This bracket closes the rear of a servo motor and holds its rear bearing, encoder and power receptacle. Distances run rearward from its joint with the frame; y is up. The frame offers a 168 H7 register, 8.5 mm deep, and four M8 bolts (5 kN each) at (45, 82) and its quarter turns. Potted coils reach 11 mm, out to radius 75.5. A steel bearing sleeve, 76.1 across and 18.8 long, starts at 14.2; its retainer takes four M4 on an 86 circle. The encoder sits at 38 on a 46 pilot with three M3 at radius 33.5. Its cover meets the bracket at 46, with a 78 register and M3 screws at (27, 41) and quarter turns. The receptacle, 41.3 square with M3 holes 31.75 apart, stands 21 back at y = 112. One lead earths here by an M4 screw. The bearing brings 1,210 N radial and 700 N axial at 100 °C. The joints must hold out water; 6,000 a year.

One piece has to join a bearing seat, a sealed box and an encoder well, so I die-cast it in A380. The rear die forms the well, the front die the coil room, and a slide the way for the leads. Walls are about 4 mm, but thin to 2.6 mm between the fins and to 1.9 mm under the spigot's O-ring groove.

The sleeve is bored after it is pressed in, true to the spigot, so the rotor runs true to the frame. The sleeve's bore ends at a shoulder over a 5 mm floor, which takes rearward thrust and carries the encoder on its other side. Low webs tie the bearing boss to the back wall and leave the leads' path free.

Under each long bolt the ear is 13.5 mm thick. A 12.7 mm washer over the 9 mm hole presses with 5,000 / 63 = 79 MPa, which A380 bears. The ears and the cover's lugs are cored from inside to avoid thick metal. Fifteen tapered fins on each of three sides add cooling surface and draw with the die.

CAD program (CadQuery, mm):

```python
"""Rear bracket."""

import math
import cadquery as cq

FLANGE = 180
HALF = FLANGE / 2
FRAME_AT, FRAME_L, BARREL_D = 22, 89, 173
RIB_W = 18
RIB_OFF = 45
BOLT_OUT = 82  # from the axis to the screws, along the ribs
LONG_BOLT_XY = (RIB_OFF, BOLT_OUT)
QUARTERS = (0, 90, 180, 270)
REAR_BORE = 168
SPIGOT_L = 6.5
SPIGOT_PLAY = 0.01
GROOVE_FROM = 2
GROOVE_W = 2.65
GROOVE_DEEP = 1.5
LEAD_IN = 0.5
CLEAR = {2.5: 2.9, 3: 3.4, 4: 4.5, 8: 9}
PITCH = {2.5: 0.45, 3: 0.5, 4: 0.7, 5: 0.8, 8: 1.25}
TAP_DRILL = {2.5: 2.05, 3: 2.5, 4: 3.3, 5: 4.2, 8: 6.8}
REAR_BEARING, REAR_BEARING_AT = (30, 72, 19, 44.6, 62), 125  # 6306, locating
LINER_D = 76
RETAINER_GAP = 0.2
LINER_L = REAR_BEARING[2] - RETAINER_GAP
BRACKET_AT = FRAME_AT + FRAME_L
DIE_STOCK, DIE_DRAFT, CORE_DRAFT = 0.6, 1.5, 3
PLATE_T, EAR_T, BAR_W = 5, 13.5, 62.5
BRACKET_L, CONE_R, CONE_EDGE = 35, (85, 81.5), 1.5
FINS, FIN_PITCH, FIN_T, FIN_CREST_R, FIN_FLOOR_R = 15, 7, (3.6, 2), (86.2, 84.5), (84.8, 77.5)
FIN_SIDES = (0, 180, 270)
SEAT_L, SEAT_R = 46, 45
LUG_SCREW_XY, LUG_X, LUG_Y, LUG_CORNER = (27, 41), (18, 31), (27, 45), 3.5
BOX_W, BOX_L, BOX_TOP, BOX_CHIN, BOX_CORNER, BOX_DRAFT = 43, 41.4, 112, 90.5, 2.5, 1
BRACKET_WALL, ROOM_R, REAR_BOSS_R, BOSS_FACE = 4, 80.7, 41.6, REAR_BEARING_AT + RETAINER_GAP - BRACKET_AT
SHOULDER = BOSS_FACE + LINER_L
FLOOR_T, SHOULDER_HOLE, SHOULDER_RELIEF, WELL_D = 5, 46, 1, 78  # the rear bearing is pressed onto the shaft, and its circlip fitted, through the hole
ENCODER_FLOOR = SHOULDER + FLOOR_T
LOBE_R, LOBE_D, LOBE_BORE, LOBE_PIN, LOBE_TAP_AT, LOBE_TAP_DEEP, RETAINER_ANGLES = 43, 9, 5, 3.2, BOSS_FACE + 6.5, 9, QUARTERS
ENCODER_SCREW_R, ENCODER_ANGLES = 33.5, (60, 180, 300)
WEB_ANGLES, WEB_T, WEB_FROM = (20, 195, 250, 290, 340), 2.5, 27  # none stands where the leads run
EAR_CORE_XY, EAR_CORE_D, EAR_CORE_TO = (48, 73.6), 5, 10.5
LUG_CORE_R, LUG_CORE_ACROSS, LUG_CORE_TO = (42.8, 46.2), (-5, 6.5), 42.5
EARTH_XY, EARTH_FACE, EARTH_BOSS_D, EARTH_SPOT, EARTH_TAP_DEEP = (-58, -15.5), 21, 9, 12, 8.5
BOX_HOLE, BOX_HOLE_CORNER, M3_TAP_DEEP = 36, 14.2, 8.5
CAP_RING, CAP_GROOVE_W, CAP_GROOVE_DEEP = (82, 1.5), 2, 1.15
POWER_AT = 132
POWER_HOLES = 31.75
BASE_SCREW = (3, 8)


def lean(depth, degrees):
    return depth * math.tan(math.radians(degrees))


def polar(r, degrees):
    return r * math.cos(math.radians(degrees)), r * math.sin(math.radians(degrees))


def turned(xy, degrees):
    return polar(math.hypot(*xy), math.degrees(math.atan2(xy[1], xy[0])) + degrees)


def pinwheel(xy):
    return [turned(xy, a) for a in QUARTERS]


def square(pitch):
    return [(x * pitch / 2, y * pitch / 2) for x, y in ((1, 1), (-1, 1), (-1, -1), (1, -1))]


def placed(body, points):
    """Copies of the body, moved to the points."""
    return cq.Workplane().newObject([body.val().moved(cq.Location(cq.Vector(*p))) for p in points])


def spun(body, angles):
    """Copies of the body, turned about the axis."""
    return cq.Workplane().newObject([body.val().moved(cq.Location(cq.Vector(0, 0, 0), cq.Vector(0, 0, 1), a)) for a in angles])


def outline(points):
    """A sketch through the points; a third number rounds that corner."""
    corners = [p[:2] for p in points]
    sketch = cq.Sketch().polygon(corners + corners[:1])
    for x, y, *radius in points:
        if radius:
            sketch = sketch.reset().vertices(cq.selectors.NearestToPointSelector((x, y, 0))).fillet(radius[0]).reset()
    return sketch


def section(*points):
    """Half a section, as (radius, z), to be revolved."""
    return cq.Workplane("XZ").placeSketch(outline(points))


def pad(x, y, z, inset=0.0, corner=0.0):
    """A rectangle over the ranges x and y at the height z, drawn in by inset all round."""
    xs, ys = (x[0] + inset, x[1] - inset), (y[0] + inset, y[1] - inset)
    sketch = outline([(xs[i], ys[j], *[corner] * bool(corner)) for i, j in ((0, 0), (1, 0), (1, 1), (0, 1))])
    return sketch.moved(cq.Location(cq.Vector(0, 0, z)))


def block(x, y, z, draft, corner=0.0):
    """A block that narrows from z[0] to z[1] by the draft angle."""
    inset = lean(abs(z[1] - z[0]), draft)
    return cq.Workplane().placeSketch(pad(x, y, z[0], 0, corner), pad(x, y, z[1], inset, corner and corner - inset)).loft(ruled=True)


def cone(r, z):
    """A cone from the radius r[0] at z[0] to r[1] at z[1]."""
    return section((0, z[0]), (r[0], z[0]), (r[1], z[1]), (0, z[1])).revolve()


def tapped(d, deep):
    """The room of a blind thread that runs from z = 0 down, with its core hole and the drill's point."""
    r, core = TAP_DRILL[d] / 2, drill_depth(d, deep)
    return section((0, 0), (d / 2, 0), (d / 2, -deep), (r, -deep), (r, -core), (0, -core - lean(r, 20))).revolve()


def core_pin(drill, face, way):
    """The die's short pin that starts a drilled hole in the face at that z."""
    r = drill / 2 - 0.15
    return cone((r, r - lean(6 * r, 2)), (face, face + way * round(5.5 * r, 1)))


def drill_depth(d, deep):
    return deep + 2 * PITCH[d]


def spigot_profile(bore):
    """A spigot with its O-ring groove, as (radius, distance from the joint face), from its root to its tip."""
    r, floor = (bore - SPIGOT_PLAY) / 2, bore / 2 - GROOVE_DEEP
    return [(r, 0), (r, GROOVE_FROM), (floor, GROOVE_FROM), (floor, GROOVE_FROM + GROOVE_W), (r, GROOVE_FROM + GROOVE_W), (r, SPIGOT_L - LEAD_IN), (r - LEAD_IN, SPIGOT_L)]


RIB_SPANS = [(side * RIB_OFF - RIB_W / 2, side * RIB_OFF + RIB_W / 2) for side in (1, -1)]


def cap_lugs(z):
    """The four screw lugs that bracket and cap share, narrowing from z[0] to z[1]."""
    return spun(block(LUG_X, LUG_Y, z, DIE_DRAFT, LUG_CORNER), QUARTERS)


def fin_bank():
    """One side's fins: tapered plates whose crests lie on a cone."""
    fin = block((RIB_OFF, HALF), (-FIN_T[0] / 2, FIN_T[0] / 2), (PLATE_T, BRACKET_L), math.degrees(math.atan((FIN_T[0] - FIN_T[1]) / 2 / (BRACKET_L - PLATE_T))))
    fins = placed(fin, [(0, (i - (FINS - 1) / 2) * FIN_PITCH) for i in range(FINS)])
    crests = section((0, PLATE_T), (FIN_CREST_R[0], PLATE_T), (FIN_CREST_R[1], BRACKET_L, CONE_EDGE), (0, BRACKET_L)).revolve()
    return crests.intersect(fins)


def fin_recess():
    """What one side's fins stand in."""
    return (
        cq.Workplane(origin=(HALF / 2 + RIB_W, 0, PLATE_T))
        .rect(HALF, (FINS - 1) * FIN_PITCH)
        .extrude(BRACKET_L)
        .cut(cone(FIN_FLOOR_R, (PLATE_T, BRACKET_L)))
    )


BOX_MID = POWER_AT - BRACKET_AT
BOX_FRONT, BOX_REAR = BOX_MID - BOX_L / 2, BOX_MID + BOX_L / 2


def power_box():
    """The box under the power receptacle; behind the bracket its underside slopes back to the cone."""
    front, rear, top = BOX_W / 2, BOX_W / 2 - lean(BOX_L, BOX_DRAFT), BOX_TOP + DIE_STOCK
    foot = BOX_CHIN - (BOX_REAR - BRACKET_L)
    plan = [(-front, BOX_FRONT, BOX_CORNER), (front, BOX_FRONT, BOX_CORNER), (rear, BOX_REAR, BOX_CORNER), (-rear, BOX_REAR, BOX_CORNER)]
    side = [(top + lean(BOX_L, BOX_DRAFT), 0), (top, BOX_REAR + 1), (BOX_CHIN + 1, BOX_REAR + 1), (foot, BRACKET_L), (foot - 10, BRACKET_L), (foot - 10, 0)]
    return (
        cq.Workplane("XZ")
        .placeSketch(outline(plan))
        .extrude(-2 * top)
        .intersect(cq.Workplane("YZ").polyline(side).close().extrude(BOX_W, both=True))
    )


def bracket_skin():
    """The rear bracket's outside as cast, still solid."""
    joint, seat, rim = -DIE_STOCK, SEAT_L + DIE_STOCK, REAR_BORE / 2 + DIE_STOCK
    skin = (
        section((0, PLATE_T), (CONE_R[0], PLATE_T), (CONE_R[1], BRACKET_L, CONE_EDGE), (0, BRACKET_L))
        .revolve()
        .cut(spun(fin_recess(), FIN_SIDES))
        .union(spun(fin_bank(), FIN_SIDES))
        .union(cone((BARREL_D / 2, BARREL_D / 2 - lean(PLATE_T, DIE_DRAFT)), (joint, PLATE_T)))
        .union(cone((rim + lean(SPIGOT_L, CORE_DRAFT), rim), (joint, joint - SPIGOT_L)))
    )
    # a thick ear under each long bolt; between them thin ones, which cover the open ends of four screw holes in the frame
    for span, thick in zip(RIB_SPANS, (EAR_T, PLATE_T)):
        skin = skin.union(spun(block(span, (RIB_OFF, HALF), (joint, thick), DIE_DRAFT), QUARTERS))
    return (
        skin.union(block((-HALF, HALF), (-BAR_W / 2, BAR_W / 2), (joint, PLATE_T), DIE_DRAFT, 1))
        .union(cone((SEAT_R + lean(SEAT_L - BRACKET_L, DIE_DRAFT), SEAT_R), (BRACKET_L, seat)))
        .union(cap_lugs((BRACKET_L, seat)))
        .union(power_box())
    )


def bracket_room():
    """The room on the motor's side, which leaves the bearing boss, its webs and the earth boss standing."""
    mouth, back, boss = -DIE_STOCK - SPIGOT_L, BRACKET_L - BRACKET_WALL, BOSS_FACE - DIE_STOCK
    bore, hole, slope = LINER_D / 2 - DIE_STOCK, SHOULDER_HOLE / 2 - DIE_STOCK, lean(REAR_BEARING[2], CORE_DRAFT)
    shoulder, relief, middle = SHOULDER - DIE_STOCK, REAR_BEARING[4] / 2 - DIE_STOCK, (SHOULDER + ENCODER_FLOOR) / 2
    room = section((0, mouth), (ROOM_R, mouth), (ROOM_R - 0.6, EAR_T), (ROOM_R - 5.5, back, 2), (REAR_BOSS_R + slope, back, 1), (REAR_BOSS_R, boss), (bore, boss), (bore - slope, shoulder, 1),
                   (relief, shoulder), (relief - SHOULDER_RELIEF, shoulder + SHOULDER_RELIEF), (hole, shoulder + SHOULDER_RELIEF), (hole - 0.3, middle), (0, middle)).revolve()

    lobes = [polar(LOBE_R, a) for a in RETAINER_ANGLES]
    room = room.cut(placed(cone((LOBE_D / 2, LOBE_D / 2 + lean(back - boss, DIE_DRAFT)), (boss, back)), lobes))
    room = room.union(placed(cone((LOBE_BORE / 2, LOBE_BORE / 2 - lean(LOBE_TAP_AT - boss, DIE_DRAFT)), (boss, LOBE_TAP_AT)), lobes))  # a stepped pin reaches the lobe's thick foot
    room = room.union(placed(cone((LOBE_PIN / 2, LOBE_PIN / 2 - lean(back - LOBE_TAP_AT, DIE_DRAFT)), (LOBE_TAP_AT, back + 0.5)), lobes))

    web = block((REAR_BOSS_R - 1, ROOM_R), (-WEB_T / 2 - 0.5, WEB_T / 2 + 0.5), (back + 1, WEB_FROM), CORE_DRAFT)
    room = room.cut(spun(web, WEB_ANGLES))

    # the thick ears are cored out from this side
    room = room.union(placed(cone((EAR_CORE_D / 2, EAR_CORE_D / 2 - lean(EAR_CORE_TO, DIE_DRAFT)), (-DIE_STOCK, EAR_CORE_TO)), pinwheel(EAR_CORE_XY)))
    # and so are the cap's lugs
    lug_angle = math.degrees(math.atan2(*LUG_SCREW_XY[::-1]))
    room = room.union(spun(block(LUG_CORE_R, LUG_CORE_ACROSS, (back - 1, LUG_CORE_TO), DIE_DRAFT, 1.2), [lug_angle + a for a in QUARTERS]))

    earth_boss = cone((EARTH_BOSS_D / 2, EARTH_BOSS_D / 2 + lean(back - EARTH_FACE, CORE_DRAFT)), (EARTH_FACE - DIE_STOCK, back))
    return room.cut(placed(earth_boss, [EARTH_XY])).union(placed(core_pin(TAP_DRILL[4], EARTH_FACE - DIE_STOCK, 1), [EARTH_XY]))


def bracket_well():
    """The encoder's well and the cored holes, which the rear die forms."""
    hole, wall, top = SHOULDER_HOLE / 2 - DIE_STOCK, WELL_D / 2 - DIE_STOCK, SEAT_L + DIE_STOCK
    middle, floor, pin = (SHOULDER + ENCODER_FLOOR) / 2, ENCODER_FLOOR + DIE_STOCK, CLEAR[8] / 2 - 0.25
    return (
        section((0, middle), (hole - 0.3, middle), (hole, floor), (wall - lean(top - floor, CORE_DRAFT + 1), floor, 1), (wall, top), (0, top))
        .revolve()
        .union(placed(cone((pin, pin - lean(EAR_T, DIE_DRAFT)), (EAR_T, -DIE_STOCK)), pinwheel(LONG_BOLT_XY)))
        .union(placed(core_pin(TAP_DRILL[3], top, -1), pinwheel(LUG_SCREW_XY)))
    )


def box_room():
    """The way of the power leads, which a slide forms from above."""
    top, bottom, back = BOX_TOP + 2, ROOM_R - 10, BRACKET_L - BRACKET_WALL - 1
    chin, across = BOX_CHIN + BRACKET_WALL, (-BOX_HOLE / 2, BOX_HOLE / 2)
    side = [(top, 0), (top, BOX_REAR), (chin + 3, BOX_REAR - 3), (chin - 6, back), (bottom, back - 1), (bottom, 0)]
    return (
        block(across, across, (top, bottom), BOX_DRAFT, BOX_HOLE_CORNER)
        .rotate((0, 0, 0), (1, 0, 0), -90)
        .translate((0, 0, BOX_MID))
        .intersect(cq.Workplane("YZ").polyline(side).close().extrude(BOX_W, both=True))
    )


def bracket_casting():
    return bracket_skin().cut(bracket_room()).cut(bracket_well()).cut(box_room())


BOSS_REACH = LOBE_R + LOBE_D / 2 + 1
LINER_BORE = [(LINER_D / 2 + LEAD_IN, BOSS_FACE), (LINER_D / 2, BOSS_FACE + LEAD_IN), (LINER_D / 2, SHOULDER), (REAR_BEARING[4] / 2, SHOULDER), (REAR_BEARING[4] / 2, SHOULDER + SHOULDER_RELIEF),
              (SHOULDER_HOLE / 2, SHOULDER + SHOULDER_RELIEF), (SHOULDER_HOLE / 2, ENCODER_FLOOR)]
WELL_BORE = [(WELL_D / 2 + LEAD_IN, SEAT_L), (WELL_D / 2, SEAT_L - LEAD_IN), (WELL_D / 2, ENCODER_FLOOR)]

far, lugs = FLANGE, SEAT_R + 15
spigot = [(r, -z) for r, z in spigot_profile(REAR_BORE)]
bracket = bracket_casting().cut(
    section((far, 0), *spigot, (BOSS_REACH, -SPIGOT_L), (BOSS_REACH, BOSS_FACE), *LINER_BORE, *WELL_BORE[::-1], (lugs, SEAT_L), (lugs, far), (0, far), (0, -far), (far, -far)).revolve()
)

# groove for the cap's O-ring
bracket = bracket.cut(
    cq.Workplane(origin=(0, 0, SEAT_L)).circle(CAP_RING[0] / 2 + CAP_GROOVE_W).circle(CAP_RING[0] / 2).extrude(-CAP_GROOVE_DEEP)
)

bracket = bracket.cut(cq.Workplane().pushPoints(pinwheel(LONG_BOLT_XY)).circle(CLEAR[8] / 2).extrude(FLANGE, both=True))

retainer_tap = tapped(4, LOBE_TAP_DEEP).rotate((0, 0, 0), (1, 0, 0), 180)
bracket = bracket.cut(placed(retainer_tap, [(*polar(LOBE_R, a), LOBE_TAP_AT) for a in RETAINER_ANGLES]))

bracket = bracket.cut(
    cq.Workplane(origin=(0, 0, SHOULDER))
    .pushPoints([polar(ENCODER_SCREW_R, a) for a in ENCODER_ANGLES])
    .circle(BASE_SCREW[0] / 2)
    .extrude(FLOOR_T)
)

bracket = bracket.cut(placed(tapped(3, M3_TAP_DEEP), [(x, y, SEAT_L) for x, y in pinwheel(LUG_SCREW_XY)]))

earth_tap = tapped(4, EARTH_TAP_DEEP).rotate((0, 0, 0), (1, 0, 0), 180)
bracket = bracket.cut(cq.Workplane(origin=(*EARTH_XY, EARTH_FACE)).circle(EARTH_SPOT / 2).extrude(-1))
bracket = bracket.cut(placed(earth_tap, [(*EARTH_XY, EARTH_FACE)]))

power_tap = tapped(3, M3_TAP_DEEP).rotate((0, 0, 0), (1, 0, 0), -90)
bracket = bracket.cut(cq.Workplane("XZ", origin=(0, BOX_TOP, BOX_MID)).rect(2 * BOX_W, 2 * BOX_L).extrude(-BRACKET_WALL))
bracket = bracket.cut(placed(power_tap, [(x, BOX_TOP, BOX_MID + z) for x, z in square(POWER_HOLES)]))

result = bracket
```
